Small belt idlers turn on ball bearings that are screwed to aluminium plates. Something must hold each bearing off its plate.

From the plate's face:
- the bearing's near side stands at 3 mm, within 0.05;
- the bearing is 4 x 13 x 5 mm, its inner ring 6.9 mm across, with the shield starting at 7.0;
- the idler turns around the gap, with a 10 mm bore.

An M4 screw passes through bearing and gap into the plate, and clamps with about 2 kN. Only the inner ring may be touched. The place is dry. 1,200 a year are needed.

The piece is a ring 3 mm long that carries the screw's whole clamping force.

Its outside is limited by the bearing. At 6.5 mm it stays 0.2 mm inside the inner ring's edge all round, and so can't rub on the shield. It also leaves 1.75 mm to the turning idler. The bore of 4.2 mm keeps it centred on the screw within 0.1 mm.

That leaves a ring area of 19 mm², and 2000 N / 19 mm² = 105 MPa on the ring and on the aluminium below it. Both can bear that.

Free-cutting steel suits 1,200 short pieces a year: each is turned, drilled and parted from bar in one clamping, with short chips, and the parting cut sets the length. Zinc plating keeps rust off.

The part in FreeCAD (millimetres):

```python
"""Idler spacer."""

import FreeCAD as App
import Part
from FreeCAD import Vector

SPACER = 3

outer = Part.makeCylinder(6.5 / 2, SPACER)
bore = Part.makeCylinder(4.2 / 2, SPACER)

result = outer.cut(bore)
Part.show(result)
```
